Base plate of a small classroom robot car, 20,000 a year. Datum: middle of the drive axle, x sideways, y rearward.
- Rests on two gearboxes, x ±29.8 to ±48.6, y -11.4 to 26.
- Four hanging tabs, 3 mm thick and 11.5 mm long, at x ±28.3 and ±50.1, y 20.5; their heads are 14.4 mm long.
- Caster: four M3 screws, 30 x 24 mm, centred at y 113.8.
- Cell holder: M3 screws at x ±22.8, y 68.4.
- Leads, 1.4 mm thick: two come up from each motor at x ±37.7, y 62.4; these and one from the cell holder go down at x ±14.1, y 31.9, on each side.
- Snap-in switch for a 3 mm panel at y 28.4: body 8.2 x 13.2 mm, arms 14.7 mm across where they pass the panel, 15.5 mm over their catches.
- Counting discs, 24 mm across, at x ±22.3, centred 11.7 mm below the plate; sensors of 13.6 x 5.6 mm drop in over them.
- Tyres fill x ±55 to ±80, y ±32.5. The front must hit walls first.
- Carries 5 N of bare boards on M3 screws, whose pattern changes yearly without new tooling.

A hole pattern that changes every year means cutting, not moulding, so this is one laser-cut sheet. Acrylic insulates the bare boards, and 3 mm is what the switch's arms snap under.

The body is 100 mm wide, 5 mm clear of each tyre. Ahead of the wheels it widens to a half-ellipse about 149 mm across, which reaches y -79.5 and meets a wall 47 mm before the tyres do.

The inner tabs hang in slots 11.9 mm long, the outer ones in edge notches of 12.4 mm, so the 14.4 mm heads bear on both ends. The discs' edges stand 0.3 mm above the deck's underside. Each therefore gets a cross-shaped opening: 6.4 x 20 mm for the disc, 14.2 x 6 mm for the sensor.

The holder's screws pass through slots 3.4 mm wide. Across these, 74 mm of width is left, and 5 N in the middle of the 76 mm between gearboxes and caster gives 0.9 MPa. The leads pass through 4.4 mm holes behind the motors and 4.8 mm holes beside the switch, which stay when the pattern changes. The remaining area carries spare holes, mostly 3.2 mm for M3, and three long slots near the bumper.

The part in build123d (millimetres):

```python
"""Deck. Clear acrylic, with its tan masking paper left on. z = 0 is its underside, 11.7 mm above the drive axle."""

from build123d import *

SHEET = 3
DECK_HALF = 50
BUMPER_Y, BUMPER_HALF, BUMPER_DEPTH, BUMPER_TIP = -44.8, 74.6, 34.7, 1
TAIL_Y, TAIL_HALF, TAIL_DEPTH, TAIL_CORNER = 112.3, 55, 19, 6
M3_HOLE = 3.2
CASTER_Y, CASTER_HOLES = 113.8, (30, 24)
LEAD_HOLE, MOTOR_LEAD_HOLE = (14.1, 31.9), (37.7, 62.4)
SPARE_HOLES = {  # diameter: places on the +x side
    3.0: [(45.3, 57.5), (45.3, 71.5)],
    M3_HOLE: [(7, -76.1), (47, -67.6), (53, -64.1), (59, -60.6), (24, -60.8), (53, -50.2), (42.5, -36.2),
              (40, -29.4), (24, -22.5), (20, 113.7), (45.2, 119), (27, 125), (7, 125.8)],
    3.5: [(45.3, 41.5), (45.3, 47)],
    4.4: [MOTOR_LEAD_HOLE],
    4.8: [(33, -17.3), LEAD_HOLE],
}
CENTRE_HOLE_PITCH = 15
BIG_HOLE_D, BIG_HOLE_Y = 19, -49.6
SENSOR_SLOT_W = 3
FRONT_SLOT_L, FRONT_SLOT_Y = 65, -67.3
SIDE_SLOT_L, SIDE_SLOT_AT, SIDE_SLOT_ANGLE = 32.5, (50.2, -58.4), 30
WINDOW_L, WINDOW_W, WINDOW_PITCH = 8, 4, 8
FRONT_WINDOWS_AT, REAR_WINDOWS_AT = (33, -44.5), (40, 85.7)
CROSS_X, CROSS_LONG, CROSS_SHORT = 22.2, (6.4, 20), (14.2, 6)
TAB_SLOT, NOTCH_L = (3.3, 11.9), 12.4
HOLDER_Y, HOLDER_SLOT, HOLDER_SLOT_X = 68.4, (13, 3.4), 18.8
SWITCH_Y, SWITCH_CUT, SWITCH_RELIEF = 28.4, (8.5, 13.7), (4.4, 14.7)
GEARBOX_X = 39.2
BOX_HALF = 9.4
MOUNT_Y = 20.5

with BuildPart() as deck:
    with BuildSketch() as plan:
        with Locations((0, TAIL_Y)):
            Ellipse(TAIL_HALF, TAIL_DEPTH)
            Rectangle(2 * TAIL_HALF, TAIL_Y - BUMPER_Y, align=(Align.CENTER, Align.MAX))
        Rectangle(2 * DECK_HALF, 4 * TAIL_Y, mode=Mode.INTERSECT)
        fillet(plan.vertices().filter_by(lambda v: v.Y > TAIL_Y + 1), TAIL_CORNER)
        with BuildLine():
            nose = EllipticalCenterArc((0, BUMPER_Y), BUMPER_HALF, BUMPER_DEPTH, start_angle=180, arc_size=180)
            Line(nose @ 0, nose @ 1)
        make_face()
        fillet(plan.vertices().filter_by(lambda v: abs(v.X) > BUMPER_HALF - 0.1), BUMPER_TIP)
    extrude(amount=SHEET)
    with BuildSketch():  # openings on the centre line
        with Locations((0, BIG_HOLE_Y)):
            Circle(BIG_HOLE_D / 2)
        with Locations((0, FRONT_SLOT_Y)):
            SlotOverall(FRONT_SLOT_L, SENSOR_SLOT_W)
        with GridLocations(0, CENTRE_HOLE_PITCH, 1, 3):
            Circle(M3_HOLE / 2)
        with Locations((0, SWITCH_Y)):  # KCD11 panel cut-out, relieved for the snap arms
            Rectangle(*SWITCH_CUT)
            Rectangle(*SWITCH_RELIEF)
        with Locations((0, CASTER_Y)), GridLocations(*CASTER_HOLES, 2, 2):
            Circle(M3_HOLE / 2)
    extrude(amount=SHEET, mode=Mode.SUBTRACT)
    with BuildSketch():  # openings in pairs
        for diameter, places in SPARE_HOLES.items():
            with Locations(*places):
                Circle(diameter / 2)
        with Locations(SIDE_SLOT_AT):
            SlotOverall(SIDE_SLOT_L, SENSOR_SLOT_W, rotation=SIDE_SLOT_ANGLE)
        with Locations(FRONT_WINDOWS_AT), GridLocations(WINDOW_PITCH, 0, 3, 1):
            Rectangle(WINDOW_W, WINDOW_L)
        with Locations(REAR_WINDOWS_AT), GridLocations(0, WINDOW_PITCH, 1, 3):
            Rectangle(WINDOW_L, WINDOW_W)
        with Locations((CROSS_X, 0)):  # room for the encoder disc and a fork sensor
            Rectangle(*CROSS_LONG)
            Rectangle(*CROSS_SHORT)
        with Locations((GEARBOX_X - BOX_HALF - SHEET / 2, MOUNT_Y)):
            Rectangle(*TAB_SLOT)
        with Locations((GEARBOX_X + BOX_HALF + SHEET / 2, MOUNT_Y)):
            Rectangle(TAB_SLOT[0], NOTCH_L)
        with Locations((HOLDER_SLOT_X, HOLDER_Y)):
            SlotOverall(*HOLDER_SLOT)
        mirror(about=Plane.YZ)
    extrude(amount=SHEET, mode=Mode.SUBTRACT)

result = deck.part
```
